The front axle of a small mower rocks 5° each way on one shaft, which you are to design. It works outdoors behind a rubber boot, 4,000 a year.

Datum: the front end of the chassis tube, on the roll axis, forward positive. The plastic tube's bore is 16.4 mm there and tapers to 16.1 mm at its inner end. A captive M16 × 1.5 nut, 8 mm thick, lies from −17.5 to −25.5. It must not crush the tube; tighten to 5 Nm.

The axle brings two plain bushes of 16.08 mm bore, with outer faces at 4 and 30. It slides on from the front and must come off again for repair, with little end play. A cable harness is threaded through the shaft's middle; its largest plug needs a 10 mm circle. Held up by its front, the machine bends the shaft with 13 Nm.

The harness sets the bore at 11 mm, and the bushes set the journal at 15.94 mm. In that tube 13 Nm gives 42 MPa, and about 73 MPa at the thread's root, which 303 stainless carries easily. It also turns well and stands the damp.

I start from 3/4 inch hexagon bar and leave 3.8 mm of it as a collar. The collar is both the shoulder against the chassis tube and the drive for a socket pushed over the journal. At 5 Nm the thread pulls with about 1.6 kN. On the collar's 103 mm² that is 15 MPa, which the plastic can bear.

The tail is 28 mm long with 13 mm of thread, so it passes right through the nut. In front, a groove for a 16 mm circlip begins at 30.1 mm and keeps the axle on with 0.4 mm of end play. The bore's edges are broken at both ends, so they don't cut the harness.

The model, in build123d:

```python
"""Pivot. z = 0 is the collar's rear face; the tail has an M16 x 1.5 thread. A socket over the journal drives it by the collar."""

import math
from build123d import *

PIVOT_D, PIVOT_PLAY, PIVOT_BORE, PIVOT_AF, PIVOT_COLLAR_L, PIVOT_BREAK = 16, 0.06, 11, 19.05, 3.8, 0.5  # the collar is the 3/4 in hexagon of the bar
PIVOT_TAIL = 28
PIVOT_NOSE = 33.5
PIVOT_GROOVE_AT = 30.1
PIVOT_GROOVE_D = 15.2
PIVOT_GROOVE_W = 1.1


def bends(plan):
    """For each corner: its place, its radius, the ways in and out, the angle it turns by, and the bisector to the left."""
    spots = [Vector(x, y) for x, y, _ in plan]
    for k, (here, (_, _, r)) in enumerate(zip(spots, plan)):
        a, b = (here - spots[k - 1]).normalized(), (spots[(k + 1) % len(spots)] - here).normalized()
        yield here, r, a, b, math.atan2(a.cross(b).Z, a.dot(b)), Vector(-a.Y - b.Y, a.X + b.X).normalized()


def drawn_in(plan, inset):
    """The plan that lies inset inside this one."""
    hand, corners = math.copysign(1, sum(turn for *_, turn, _ in bends(plan))), []
    for here, r, _, _, turn, left in bends(plan):
        tip = here + left * (hand * inset / math.cos(turn / 2))
        corners.append((tip.X, tip.Y, max(r - inset * hand * math.copysign(1, turn), 0.5) if r else 0))
    return corners


def outline(plan, inset=0.0, z=0.0, plane=Plane.XY):
    """Sketch of a plan with rounded corners, drawn in by inset, at height z over the plane."""
    corners = []
    for here, r, a, b, turn, left in bends(drawn_in(plan, inset)):
        tip, run = here + Vector(0, 0, z), r * abs(math.tan(turn / 2))
        corners.append((tip - a * run, tip + left * math.copysign(r / math.cos(turn / 2) - r, turn), tip + b * run, r))
    edges = []
    for (start, middle, end, r), following in zip(corners, corners[1:] + corners[:1]):
        assert (following[0] - end).dot(following[1] - middle) > 0, f"corner radii overlap at {end}"
        edges += [Edge.make_three_point_arc(start, middle, end)] if r else []
        edges.append(Edge.make_line(end, following[0]))
    return plane.location * Face(Wire(edges))


def turned(profile):
    """A profile of (radius, z) or (radius, z, corner radius) revolved about z."""
    with BuildPart() as body:
        revolve(outline([(*p, 0)[:3] for p in profile], plane=Plane.XZ), axis=Axis.Z)
    return body.part


def polar(r, degrees):
    return r * math.cos(math.radians(degrees)), r * math.sin(math.radians(degrees))


def hexagon(across_flats):
    return [(*polar(across_flats / math.sqrt(3), 60 * k), 0) for k in range(6)]


r, fit, bore = PIVOT_D / 2, (PIVOT_D - PIVOT_PLAY) / 2, PIVOT_BORE / 2
groove = PIVOT_GROOVE_AT + PIVOT_GROOVE_W
with BuildPart() as pivot:
    extrude(outline(hexagon(PIVOT_AF)), amount=PIVOT_COLLAR_L)
    Hole(bore + 1)
    add(turned([(bore, PIVOT_BREAK - PIVOT_TAIL), (bore + PIVOT_BREAK, -PIVOT_TAIL), (r - 1, -PIVOT_TAIL), (r, 1 - PIVOT_TAIL), (r, PIVOT_COLLAR_L), (fit, PIVOT_COLLAR_L),
                (fit, PIVOT_GROOVE_AT), (PIVOT_GROOVE_D / 2, PIVOT_GROOVE_AT), (PIVOT_GROOVE_D / 2, groove), (fit, groove),
                (fit, PIVOT_NOSE - PIVOT_BREAK), (fit - PIVOT_BREAK, PIVOT_NOSE), (bore + PIVOT_BREAK, PIVOT_NOSE), (bore, PIVOT_NOSE - PIVOT_BREAK)]))

result = pivot.part
```
